Behind a robot's joint a cable harness lies in a slack coil, which winds and unwinds as the joint turns. This part keeps the coil off the metal and anchors its far end.

- Datum: the joint's axis, and the flat ring on which the part stands.
- It sits in a 70 mm bore that runs 12.5 mm up from the datum; above that the room widens.
- Harness 5.4 mm thick; coil radius 24.5 mm to its middle.
- The harness leaves at 23.5 mm height, held by a cable tie 2.5 wide and 1 thick that must go right round it.
- Pull on the tie: a few newtons, millions of small movements.
- No room for screws.
- 150 a year.

The part is a lining with a post. The lining is a ring 2 mm thick and 8 mm high, so it stays within the 12.5 mm of bore. It is 69.8 mm across and is bonded in, since there is no room for screws. Its inside lies almost 6 mm outside the coil, so the coil can open as it unwinds.

The post rises from the ring to 25.6 mm. It tapers from 20 mm wide to 10, because the tie's pull bends it most at its foot. A flat head faces the harness, and a channel 3 mm wide lets the tie pass behind 2 mm of that head and round the harness.

It is printed in ASA, standing on its ring. The head's underside slopes in at less than 45 degrees from upright, so it needs no supports, and no rough support marks are left near the moving harness.

CAD program (CadQuery, mm):

```python
"""Large coil guard. It lines the bore beside the coil, and its post takes the tie; z = 0 on the flat ring on which it stands."""

import cadquery as cq

BUNDLE = 5.4
HAND_BUNDLE = 4.2
GUARD_PLAY, GUARD_WALL, GUARD_HEIGHT, GUARD_POST, GUARD_HEAD, TIE_WIDTH, TIE_THICKNESS, TIE_PLAY = 0.2, 2, 8, (20, 10), 5.5, 2.5, 1, 0.25  # GUARD_POST: its width below and at the top
BORE, TIE_HEIGHT = 70, 23.5  # bore that takes it, tie's height

r = (BORE - GUARD_PLAY) / 2
# Where the harness lies on the head of a guard's post.
seat = cq.Vector(r - TIE_THICKNESS - TIE_PLAY - GUARD_WALL, 0, TIE_HEIGHT)
top, chin, inside = seat.z + HAND_BUNDLE / 2, seat.z - GUARD_HEAD, r - GUARD_WALL

guard = (
    cq.Workplane("XZ")
    .polyline([
        (inside, 0), (r - 0.5, 0), (r, 0.5), (r, top),
        (seat.x - 1, top), (seat.x - 1, chin), (inside, chin - 3),
    ])
    .close()
    .revolve(360, (0, 0, 0), (0, 1, 0))
)

# The full ring stays below, only the post above
post = (
    cq.Workplane("YZ", origin=(seat.x, 0, 0))
    .polyline([
        (GUARD_POST[0] / 2, GUARD_HEIGHT), (GUARD_POST[1] / 2, top),
        (-GUARD_POST[1] / 2, top), (-GUARD_POST[0] / 2, GUARD_HEIGHT),
    ])
    .close()
    .extrude(r)
)
guard = guard.intersect(cq.Workplane("XY").circle(2 * r).extrude(GUARD_HEIGHT).union(post))

# The tie's way round the harness and the post's head
around = 2 * (TIE_THICKNESS + 2 * TIE_PLAY)
width = TIE_WIDTH + 2 * TIE_PLAY
core = (
    cq.Workplane("XY")
    .box(GUARD_WALL + BUNDLE, width, HAND_BUNDLE)
    .edges("|Y").fillet(0.8)
)
tie_loop = (
    cq.Workplane("XY")
    .box(GUARD_WALL + BUNDLE + around, width, BUNDLE + around)
    .edges("|Y").fillet(1.8)
    .cut(core)
    .translate((seat.x + (GUARD_WALL - BUNDLE) / 2, 0, seat.z))
)

result = guard.cut(tie_loop)
```
